A stone-cutting bridge runs on two long walls, joined near the floor by cross ties. This upright stands in the wall where a tie is bolted on. Heights are from its lower end.

- It is welded between a sill at 0 and a top tube at 1,170 mm.
- Its inner face is flush with the sill's. The wall's outer sheet lies 100 mm behind that face.
- The tie's flange lies against the inner face, over a 4 mm shim that is picked at erection. Four M12 screws enter on the centre line at 60, 260, 460 and 660 mm, and reach 14 mm past the face.
- Once the wall is welded, nobody can reach inside.
- Worst load: 4.9 kN sideways at 1,393 mm, when the carriage strikes its end buffer.
- Damp workshop, painted.
- Needed: 400 a year.

With the inside closed, no nut can be held, so the post itself must carry the threads. That decides the wall. In a 100 x 100 hollow section of S235 I take 12 mm, one full diameter of M12 thread; 8 mm would give two thirds of that. The 100 depth fills the space between inner face and outer sheet.

The post is sawn to 1,170. The four holes are drilled and tapped through the inner wall only, after the frame is welded, so that weld distortion does not shift them against the tie.

Strength is ample. At the highest screw the lever is 1,393 − 660 = 733 mm, and the moment 3.6 kN m. The tube as bought to EN 10219 has outer corners of about 36 mm, rounder than the 24 drawn. With its section modulus of about 73 cm³ across the screw's hole that gives 49 MPa.

The part in CadQuery (millimetres):

```python
"""Tie post."""

import cadquery as cq

LIFT = 25
WALL_TOP = 1560
TOP_H = 200
SILL = 150
POST = 100
ANCHOR_T = 15
ANCHOR_TOP = LIFT + ANCHOR_T
SILL_TOP = ANCHOR_TOP + SILL
TIE_POST_T = 12  # one diameter of thread for the tie's screws
TIE_SCREW_ZS = (250, 450, 650, 850)


def hollow_section(w, h, wall, length):
    """A cold-formed hollow section, standing on XY; EN 10219 tube with a 12 wall has rounder corners, about 36 outside."""
    outer = cq.Workplane("XY").rect(w, h).extrude(length).edges("|Z").fillet(2 * wall)
    bore = (
        cq.Workplane("XY")
        .rect(w - 2 * wall, h - 2 * wall)
        .extrude(length)
        .edges("|Z")
        .fillet(wall)
    )
    return outer.cut(bore)


post = hollow_section(POST, POST, TIE_POST_T, WALL_TOP - TOP_H - SILL_TOP)

screw_holes = (
    cq.Workplane("YZ", origin=(-POST / 2, 0, 0))
    .pushPoints([(0, z - SILL_TOP) for z in TIE_SCREW_ZS])
    .circle(12 / 2)
    .extrude(TIE_POST_T)
)

result = post.cut(screw_holes)
```
